Design the moving jaw of an adjustable wrench for nuts of 36 to 65 mm. With x from the fixed jaw's gripping face along the travel and y from the head's front toward the hand, it meets:

- a 16 mm guide bore, axis at y 23.5, open to the front through a 10 mm slot;
- a 10 mm recess in the fixed jaw, its floor at y -17 at the face and rising at 30° behind it;
- a worm on an axis at y 43: 32 mm across, 22.5 mm at the root, one right-hand start, 9 mm lead, 2 mm crests, 20° flanks, thread from x 41 to 68;
- the head's throat, which rises at 30° from y -9 at the fixed jaw's face to the head's front at x 15.6, its corners left round at 6 and 12 mm;
- a fixed jaw 59.5 mm deep; the head is 24 mm thick at y 0 and thins forward at 4.5° a side.

It closes fully, and must stop by itself just past 65 mm. Shut, it stays within x -32. Proof load: 43.3 kN at y -45, away from the fixed jaw. Outdoor use; 20,000 a year.

The proof load tips the jaw as well as pushing it: 43.3 kN acts 74 mm from the rack. A slide that runs 28 mm behind the gripping face gives 68 mm between heel and tail, so each bears about 47 kN.

The jaw is drop forged in 42CrMo4, milled, hardened and chrome plated. The slide is 15.8 mm and the web 9.8 mm, which leaves 0.2 mm for quench movement and plating. The heel stands 0.1 mm off the head, the same as the slide's gap all round, so both come to bear. The web meets the nose with a 12 mm radius, since the bending is greatest there.

The rack has nine gaps at 9 mm pitch, the first of them open at the slide's end. They slant 5.9° to follow the worm's thread, with 0.6 mm of clearance under its crests. It is broached on the slant. Behind the last gap the slide is left uncut, and the thread's start runs against this at 65.9 mm. The nose thins with the head to under 15 mm at the tip.

CAD program (FreeCAD, mm):

```python
"""Sliding jaw."""

import FreeCAD as App
import Part
from FreeCAD import Vector
from math import atan, copysign, degrees, pi, radians, sin, sqrt, tan

DRAFT, EDGE_R, CROWN_R = 7, 2, 12
CLEAR = 16  # above the thickest section
MILL_STOCK = 1
FACE_STOCK = 3  # at the parting, so that draft and edge radius are milled away
AJAR = 0.5
TIP_Y, TIP_R, HEAD_X = -59.5, 3, 99.5
FRONT_HALF, TAPER = 12, 4.5  # the ground faces: half the thickness at y = 0, and their slope
THROAT_ANGLE = 30
EYE_AT = 516
GUIDE_Y, GUIDE_D, SLOT_W, LIP_R = 23.5, 16, 10, 1
ZERO_X = 25
WORM_D = 32
LEAD = 9
CREST_W = 2
FLANK = 20
CREST_X = 47
PIN_Y = 43
PLAY = 0.2  # room for quench and plating; heel and slide have the same gap, so both bear
SLIDE_D, WEB_W, HEEL_X, HEEL_Y = GUIDE_D - PLAY, SLOT_W - PLAY, ZERO_X, -PLAY / 2
JAW_BACK = [(4, TIP_Y, TIP_R), (35, -33, 90), (41, 4, 8)]
TAIL_X, SLIDE_X, SLIDE_Y, JAW_R = -28, 55, 14, 5  # ends of the slide
WEB_Y, WEB_FRONT, WEB_R = -7.5, 0.5, 12  # the web forms the other half of the throat
GAPS, GAP_R, ROOT_GAP, BACKLASH = 9, 0.8, 0.6, 0.3  # the rack; its rounded roots clear the worm's crest
GAP_X = [CREST_X - AJAR + (1 - k) * LEAD for k in range(GAPS)]
GAP_Y = PIN_Y - WORM_D / 2 - ROOT_GAP


def slope(angle):
    return tan(radians(angle))


JAW_THROAT_Y = HEEL_Y - HEEL_X * slope(THROAT_ANGLE)
WEB_X = (WEB_Y - WEB_FRONT) / slope(THROAT_ANGLE)
GAP_W = CREST_W + BACKLASH - 2 * ROOT_GAP * slope(FLANK)
CENTRES = PIN_Y - GUIDE_Y
LEAD_ANGLE = round(degrees(atan(LEAD / (pi * (CENTRES + (WORM_D - SLIDE_D) / 2)))), 1)  # halfway down the mesh


def ground_half(y):
    """Half the thickness over the ground faces."""
    return FRONT_HALF + y * slope(TAPER)


def forged_half(y):
    """Half the thickness over the tapered faces as forged."""
    return ground_half(y) + MILL_STOCK


def outline(corners):
    """A closed wire, rounded at the corners that have a radius."""
    points = [Vector(*corner[:2]) for corner in corners]
    rounded = []
    for k, corner in enumerate(corners):
        here = points[k]
        if len(corner) == 2:
            rounded.append((here, None, here))
            continue
        radius = corner[2]
        back = (points[k - 1] - here).normalize()
        ahead = (points[(k + 1) % len(points)] - here).normalize()
        half_angle = back.getAngle(ahead) / 2
        reach = radius / tan(half_angle)
        middle = here + (back + ahead).normalize() * (radius / sin(half_angle) - radius)
        rounded.append((here + back * reach, middle, here + ahead * reach))
    edges = []
    for k, (start, middle, end) in enumerate(rounded):
        edges.append(Part.LineSegment(rounded[k - 1][2], start).toShape())
        if middle is not None:
            edges.append(Part.Arc(start, middle, end).toShape())
    return Part.Wire(edges)


def inset(corners, distance):
    """Rounded corners, counter-clockwise, moved inwards with their arcs kept concentric."""
    points = [Vector(*corner[:2]) for corner in corners]
    moved = []
    for k, (x, y, radius) in enumerate(corners):
        before = (points[k] - points[k - 1]).normalize()
        after = (points[(k + 1) % len(points)] - points[k]).normalize()
        turn = before.cross(after).z
        shift = (after - before) * (distance / turn)
        moved.append((x + shift.x, y + shift.y, radius - copysign(distance, turn)))
    return moved


def upright(wire, length):
    """A plan extruded both ways along Z."""
    return Part.Face(wire).extrude(Vector(0, 0, 2 * length)).translated(Vector(0, 0, -length))


def across(wire, length):
    """A side view, drawn as (y, z), extruded both ways along X."""
    return upright(wire, length).rotated(Vector(0, 0, 0), Vector(1, 1, 1), 120)


def with_mirror(half):
    return half.fuse(half.mirror(Vector(0, 0, 0), Vector(0, 0, 1)))


def drafted(plan, side, radius):
    """The half above the parting: a plan with draft and a crowned flank, as high as the side view, with a rounded rim."""
    top = outline(inset(plan, CLEAR * slope(DRAFT))).translated(Vector(0, 0, CLEAR))
    half = Part.makeLoft([outline(plan), top], True, True).common(across(outline(side), EYE_AT))
    walls = [face for face in half.Faces if face.BoundBox.ZMin < 1]
    half = half.makeFillet(radius, [edge for wall in walls for edge in wall.Edges if edge.BoundBox.ZMin > 1])
    whole = with_mirror(half)
    whole = whole.makeFillet(CROWN_R, [edge for edge in whole.Edges if abs(edge.CenterOfMass.z) < 0.01])
    return whole.common(Part.makeBox(2 * EYE_AT, 2 * EYE_AT, 2 * CLEAR, Vector(-EYE_AT, -EYE_AT, 0)))


def keyhole(diameter, width, floor, length):
    neck = GUIDE_Y - sqrt((diameter / 2) ** 2 - (width / 2) ** 2)
    web = [
        Vector(neck, width / 2, 0), Vector(floor, width / 2, 0),
        Vector(floor, -width / 2, 0), Vector(neck, -width / 2, 0),
    ]
    bore = Part.Arc(web[-1], Vector(GUIDE_Y + diameter / 2, 0, 0), web[0]).toShape()
    solid = across(Part.Wire(Part.makePolygon(web).Edges + [bore]), length)
    return solid.makeFillet(LIP_R, [edge for edge in solid.Edges if abs(edge.CenterOfMass.y - neck) < 0.01])


def jaw_forging():
    pad = SLIDE_D / 2 + MILL_STOCK
    front, back = TIP_Y - CLEAR, GUIDE_Y + pad
    plan = [
        (-FACE_STOCK, TIP_Y, TIP_R), *JAW_BACK, (SLIDE_X, SLIDE_Y, JAW_R), (SLIDE_X, back, JAW_R), (TAIL_X, back, JAW_R),
        (TAIL_X, -MILL_STOCK, JAW_R), (WEB_X, -MILL_STOCK, JAW_R), (-FACE_STOCK, WEB_Y - MILL_STOCK, JAW_R)]
    side = [(front, 0), (back + CLEAR, 0), (back + CLEAR, pad), (pad, pad, JAW_R),
            (EDGE_R, forged_half(EDGE_R), JAW_R), (front, forged_half(front))]
    return with_mirror(drafted(plan, side, EDGE_R))


def rack_gaps():
    root, rim, top = GAP_W / 2, GAP_W / 2 + SLIDE_D / 2 * slope(FLANK), GAP_Y + SLIDE_D / 2
    gap = Part.Face(outline([(-root, GAP_Y, GAP_R), (root, GAP_Y, GAP_R), (rim, top), (-rim, top)]))
    # The teeth lean with the worm's thread
    lean = Vector(-slope(LEAD_ANGLE), 0, 1) * CLEAR
    return [
        gap.translated(Vector(x, 0, 0)).extrude(direction)
        for x in GAP_X
        for direction in (lean, lean * -1)
    ]


far = HEAD_X
# the nose stands on the web, which ends in the round slide
milled = upright(
    outline([(0, -far), (far, -far), (far, HEEL_Y), (HEEL_X, HEEL_Y), (0, JAW_THROAT_Y)]), CLEAR
).fuse(keyhole(SLIDE_D, WEB_W, TIP_Y, far))
ground = across(
    outline([(-far, -ground_half(-far)), (far, -ground_half(far)), (far, ground_half(far)), (-far, ground_half(-far))]),
    far,
)
face = outline([(-far, -far), (0, -far), (0, WEB_Y, WEB_R), (WEB_X, WEB_FRONT, WEB_R), (-far, WEB_FRONT)])
jaw = jaw_forging().common(ground).common(milled).cut(upright(face, CLEAR))

result = jaw.cut(rack_gaps()).removeSplitter()
Part.show(result)
```
